Background: a driverless tow tractor feels obstacles with a rubber contact edge along its front. This rail carries the edge.

From the middle of the nose's front face:

- Two steel arms lie on top of the rail, each with two M8 threads, 311 and 333 mm to the side and 17 mm ahead.
- The edge's track is bent to a radius of 4,200 mm, with its foremost point 64 mm ahead, and reaches 515 mm to either side. It lies under the rail's front margin. Four M5 screws come up through it, 146 and 438 mm to the sides, 47 and 27 mm ahead.
- The edge's rubber stands 17 mm above the track and must hide the rail.
- Someone will step on an end: 1,000 N, 500 mm from the middle.
- Rain and road dirt.
- 200 a year.

The step on an end decides this part. From 500 mm out to the outer M8 screw the lever is 167 mm, so the rail bends with 167 N m. There it is 47 mm deep, less a 9 mm hole. With 12 mm of thickness that gives 184 MPa. S235 would be close to yielding, so I take S355, which leaves a factor of 1.9. And 12 mm still hides behind the rubber.

One flat plate, laser-cut, gives the front curve of 4,200 mm for nothing. The back is straight and stays 4 mm clear of the nose, so the rail is 60 mm deep in the middle and about 29 at its ends. The rear corners are rounded to 15 mm for people's shins.

Four tapped M5 holes follow the curve, 14 mm behind the edge. All screws go in from below.

The part in CadQuery (millimetres):

```python
"""Bumper rail. The nose's front face is at y = -340, ahead is -y, and the rail's underside is at z = 0."""

import math
import cadquery as cq


def sin(angle):
    return math.sin(math.radians(angle))


def cos(angle):
    return math.cos(math.radians(angle))


def polar(radius, angle, centre=(0, 0)):
    return centre[0] + radius * cos(angle), centre[1] + radius * sin(angle)


def pair(a, b=0):
    return [(a, b), (-a, b)]


CLEAR = {3: 3.4, 4: 4.5, 5: 5.5, 6: 6.6, 8: 9, 10: 11, 12: 13.5, 16: 17.5, 22: 22.4}
NOSE_Y = -340
BUMPER_X = 512
BUMPER_Y = -404
BUMPER_T = 12
BUMPER_R = 4200
BUMPER_ARM_X = 322
BUMPER_SCREWS = pair(11, -357)
EDGE_SCREWS = [polar(BUMPER_R - 14, a - 90, (0, BUMPER_Y + BUMPER_R)) for a in (-6, -2, 2, 6)]


def shifted(points, by):
    return [(x + by[0], y + by[1]) for x, y in points]


def holes(points, diameter, at=(0, 0)):
    return cq.Workplane("XY").pushPoints(shifted(points, at)).circle(diameter / 2).extrude(BUMPER_T)


end_y = BUMPER_Y + BUMPER_R - math.sqrt(BUMPER_R**2 - BUMPER_X**2)

rail = (
    cq.Workplane("XY")
    .moveTo(-BUMPER_X, NOSE_Y - 4)
    .lineTo(-BUMPER_X, end_y)
    .threePointArc((0, BUMPER_Y), (BUMPER_X, end_y))
    .lineTo(BUMPER_X, NOSE_Y - 4)
    .close()
    .extrude(BUMPER_T)
    .edges("|Z")
    .edges(">Y")
    .fillet(15)
)
for arm in pair(BUMPER_ARM_X):
    rail = rail.cut(holes(BUMPER_SCREWS, CLEAR[8], arm))
rail = rail.cut(holes(EDGE_SCREWS, 5))

result = rail
```
